- One of two blades on a drone's lower rotor, which turns clockwise seen from above and lifts.
- Datum: rotor axis and the middle of the root's thickness.
- Hub and clamp hold the root between 10.7 and 30 mm from the axis, over a width of 26 mm. The gap between them is 4.4 mm.
- Two M4 screws, 19 mm out along the blade and 6.5 mm either side of its middle, pass through steel bushes 6 mm across.
- The tip must stay within 390 mm of the axis.
- Speed: 2,420 rpm in hover, 3,600 rpm at most.
- Thrust: up to 70 N per blade, centred near 267 mm, if the upper rotor has failed.
- Rain, sun, 0 to 40 °C. 400 a year, all alike for balance.

Balance calls for blades that repeat closely, and 400 a year of one hand can bear a mould. I choose PA6-GF30 and keep the section to about 4.7 mm at most, so that it cools evenly.

The flat root becomes a cambered aerofoil by 62 mm radius. The chord is widest, about 67 mm, near 135 mm. The blade angle falls from about 23° at 95 mm to 9° at 340 mm, since the outer part moves faster. The tip, at 381 mm, is 1.5 mm thick, and the trailing edge stays at 0.9 mm so that it fills.

Two 6 mm holes take the bushes. At the hub's edge, thrust alone gives 70 × 237 / 84 = 198 MPa, too much for damp nylon. The blade relies on centrifugal pull, about 1.6 kN at full speed, to relieve this bending. A spin test under load must prove it.

The part in FreeCAD (millimetres):

```python
"""Lower blade. The other hand: it turns clockwise, and cancels the upper rotor's torque."""

import math
import FreeCAD as App
import Part
from FreeCAD import Vector

ROOT_T = 4.4
ROOT_X = (10.7, 32)
HUB_SCREW = (19, 6.5)
BUSH_D = 6
BLADE = ((32, 13, 0, -13, 0, ROOT_T), (48, 17, 5, -20, -7, 4.5), (68, 24, 9, -30, -17, 4.7), (95, 27, 10.5, -34, -16, 4.7), (135, 27, 10, -36, -13, 4.5),
         (185, 26, 9, -34, -9.5, 4.1), (240, 23, 8, -30, -5.5, 3.4), (295, 18, 7, -25, -2, 2.8), (340, 12, 6.5, -21, 1, 2.3),
         (368, 5, 6, -18, 2.8, 1.9), (381, -3, 5, -15, 3.4, 1.5))


def corners(x, y):
    return [(x, y), (-x, y), (-x, -y), (x, -y)]


def eased(rows, count):
    """Rows at even steps, on curves that pass through the given ones and never overshoot them."""
    steps = [math.hypot(b[0] - a[0], max(abs(v - u) for u, v in zip(a[1:4], b[1:4]))) for a, b in zip(rows, rows[1:])]
    rates = [[(v - u) / h for u, v in zip(a, b)] for a, b, h in zip(rows, rows[1:], steps)]
    slopes = [rates[0], *([2 * p * q / (p + q) if p * q > 0 else 0 for p, q in zip(a, b)] for a, b in zip(rates, rates[1:])), rates[-1]]
    out = []
    for i in range(count):
        s, k = i * sum(steps) / (count - 1), 0
        while k < len(steps) - 1 and s > steps[k]:
            s, k = s - steps[k], k + 1
        t, h = s / steps[k], steps[k]
        out.append([(1 + 2 * t) * (1 - t) ** 2 * a + t * (1 - t) ** 2 * h * p + t * t * (3 - 2 * t) * b + t * t * (t - 1) * h * q
                    for a, b, p, q in zip(rows[k], rows[k + 1], slopes[k], slopes[k + 1])])
    return out


def closed_curve(poles):
    knots = [float(i) for i in range(len(poles) + 1)]
    curve = Part.BSplineCurve()
    curve.buildFromPolesMultsKnots(poles, [1] * len(knots), knots, True, 3)
    return Part.Wire([curve.toShape()])


HUB_SCREWS = corners(*HUB_SCREW)
CHORD = (0, 0.05, 0.18, 0.38, 0.6, 0.8, 0.95, 1)
AEROFOIL = (0.36, 0.7, 1, 1.02, 0.8, 0.5, 0.24, 0)  # thickness at those shares of the chord
CAMBER, TRAILING_EDGE = 0.045, 0.9


def foil_share(x):
    """0 at the flat root, 1 where the section has become an aerofoil."""
    f = min(max((x - ROOT_X[1]) / 30, 0), 1)
    return f * f * (3 - 2 * f)


def camber_line(row):
    x, y0, z0, y1, z1, _ = row
    bow = CAMBER * (y0 - y1) * foil_share(x)
    return [Vector(x, y0 + (y1 - y0) * f, z0 + (z1 - z0) * f + 4 * bow * f * (1 - f)) for f in CHORD]


def blade_section(row):
    shares = [flat + (foil - flat) * foil_share(row[0]) for flat, foil in zip((0.5, 1, 1, 1, 1, 1, 1, 0.5), AEROFOIL)]
    halves = [Vector(0, 0, max(share * row[5], TRAILING_EDGE) / 2) for share in shares]
    back, face = ([p + h * way for p, h in zip(camber_line(row), halves)] for way in (1, -1))
    ring = back + face[::-1]
    return closed_curve(ring[10:] + ring[:10])


BLADE_ROWS, ROOT_HOLES = eased(BLADE, 30), [p for p in HUB_SCREWS if p[0] > 0]


def make_upper_blade():
    """Turns anticlockwise, seen from above."""
    blade = Part.makeLoft([blade_section(row) for row in BLADE_ROWS], True, False, False, 8)
    root = Part.Face(blade_section(BLADE[0])).extrude(Vector(ROOT_X[0] - ROOT_X[1], 0, 0))
    blade = blade.fuse(root)
    for x, y in ROOT_HOLES:
        blade = blade.cut(Part.makeCylinder(BUSH_D / 2, 2 * ROOT_T, Vector(x, y, -ROOT_T)))
    return blade


result = make_upper_blade().mirror(Vector(0, 0, 0), Vector(0, 1, 0))
Part.show(result)
```
